- The fixed half of a microscope's focus slideway. At 1000X the specimen must not nod as it rises.
- Measure forward from the arm's seat face, and up from the base's deck, on which the guide stands.
- Arm: a channel at least 30 mm wide.
- Slide: brass 60° dovetail, 71.5 mm long and 8.2 mm deep, 13.7 mm wide in front and 23.1 mm at its back, which lies 10.3 mm forward. It travels between 0.5 and 92 mm high.
- Gib: a 0.8 mm strip on the slide's right flank, set by three screws at 24, 45 and 66 mm.
- Rack: 8 mm wide, on the slide's back. It passes through the guide to a pinion behind, and sweeps from 23 to 75 mm high.
- A limit plate lies on top at 97 mm; the stage bracket passes 18.5 mm forward.
- Screws, in pairs about the guide's middle: two M4 up from the base, 5.3 mm forward and 19 mm apart; two countersunk M3 back into the arm, 90 mm high and 8 mm apart; two M2.5 down through the limit plate, 5.8 mm forward and 20 mm apart.
- 10 N rests on the stage, 60.5 mm in front of the guide.
- 5 to 40 °C; 20,000 a year, with no hand fitting.

Nobody will scrape this slideway, so the guide has plain milled flanks and leaves the fit to the gib. Without one, 0.05 mm of play would drop the specimen 0.05 / 71.5 x 60.5 = 0.04 mm.

It is cut from an aluminium extrusion. An extruded face isn't true enough for a film of grease, so the dovetail is milled, as are the ends. Anodising gives the brass a hard face to run on.

- **Length:** 97 mm holds the whole slide at both ends of its travel.
- **Dovetail:** 60°, 8 mm deep, widening from 15 to 24.2 mm. The right flank leaves room for the gib.
- **Gib screws:** M3, set 3.5 mm behind the front face. There the side is 5.2 mm thick, enough for ten turns of thread; at the dovetail's floor it is only 2.6 mm.
- **Rack slot:** 9 x 62 mm, which clears the rack by 0.5 mm each side and 5 mm beyond each end of its sweep.

Two M4 holes in the foot let the base's bolts pull the guide down directly.

CAD program (CadQuery, mm):

```python
"""Focus guide.

x points forward, y to the right and z up. The origin lies 78.8 mm in front of the arm's seat face and 61 mm below the deck.
"""

from math import cos, radians, tan
import cadquery as cq


def tand(angle):
    return tan(radians(angle))


GIB_T, GIB_HOLE = 0.8, 1.2  # the gib's thickness, and the holes in it for its screws' cone points
DECK = 61
ARM_FRONT = -60.5
ARM_STEP = 158
ARM_BOLTS = [(x, side * y) for x, y in ((-108.6, 14.6), (-73.5, 9.5)) for side in (-1, 1)]
GUIDE_BACK, GUIDE_HALF, FOCUS_VEE = -78.8, 14.7, (15, 8, 60)  # the dovetail's mouth, depth and angle
GUIDE_SCREWS = [(-4, 151), (4, 151)]
FOCUS_GIB = (8, 21)  # width, and pitch of its three screws
RACK_Z = (94, 126)
FOCUS_RANGE = (-10, 10)
LIMIT_SCREWS = [(-73, -10), (-73, 10)]
COARSE_PITCH = {1.6: 0.35, 2: 0.4, 2.5: 0.45, 3: 0.5, 4: 0.7, 5: 0.8}


def tapped(m, tap_depth):
    """A tapped hole that rises from the origin; its depth runs to the drill's point."""
    d = round(m - COARSE_PITCH[m], 2)
    depth = round(tap_depth + 2 * COARSE_PITCH[m] + 0.3 * m, 1)
    return (
        cq.Workplane("XZ")
        .polyline([(0, 0), (m / 2, 0), (m / 2, tap_depth), (d / 2, tap_depth), (d / 2, depth - 0.3 * d), (0, depth)])
        .close()
        .revolve(360, (0, 0, 0), (0, 1, 0))
    )


def dovetail(neck, depth, angle):
    """Corners (across, depth) of a dovetail that widens from its neck."""
    near, far = neck / 2, neck / 2 + depth / tand(angle)
    return [(-near, 0), (near, 0), (far, depth), (-far, depth)]


RACK_SLOT = (RACK_Z[0] + FOCUS_RANGE[0] - 5, RACK_Z[1] + FOCUS_RANGE[1] + 5)
# where the cone points of the gib's screws come to rest
FOCUS_GIB_X = ARM_FRONT - FOCUS_VEE[1] / 2 + (GIB_T + GIB_HOLE) / 2 * cos(radians(FOCUS_VEE[2]))
FOCUS_GIB_POINTS = [(FOCUS_GIB_X, 106 + k * FOCUS_GIB[1]) for k in (-1, 0, 1)]

guide = (
    cq.Workplane("XY", origin=(GUIDE_BACK, 0, DECK))
    .box(ARM_FRONT - GUIDE_BACK, 2 * GUIDE_HALF, ARM_STEP - DECK, centered=(False, True, False))
)

way = (
    cq.Workplane("XY", origin=(0, 0, DECK))
    .polyline([(ARM_FRONT - depth, y) for y, depth in dovetail(*FOCUS_VEE)])
    .close()
    .extrude(ARM_STEP - DECK)
)
rack_slot = (
    cq.Workplane("YZ", origin=(GUIDE_BACK, 0, sum(RACK_SLOT) / 2))
    .rect(9, RACK_SLOT[1] - RACK_SLOT[0])
    .extrude(ARM_FRONT - GUIDE_BACK)
    .edges("|X")
    .fillet(4)
)
guide = guide.cut(way).cut(rack_slot)

for x, y in ARM_BOLTS[2:]:
    guide = guide.cut(tapped(4, 10).translate((x, y, DECK)))
for x, y in LIMIT_SCREWS:
    guide = guide.cut(tapped(2.5, 6).rotate((0, 0, 0), (1, 0, 0), 180).translate((x, y, ARM_STEP)))

guide = (
    guide.copyWorkplane(cq.Workplane("YZ", origin=(ARM_FRONT - FOCUS_VEE[1], 0, 0)))
    .pushPoints(GUIDE_SCREWS)
    .cskHole(3.4, 6.9, 90)
)

gib_holes = (
    cq.Workplane("XZ", origin=(0, GUIDE_HALF, 0))
    .pushPoints(FOCUS_GIB_POINTS)
    .circle(3 / 2)
    .extrude(7.5)
)
result = guide.cut(gib_holes)
```
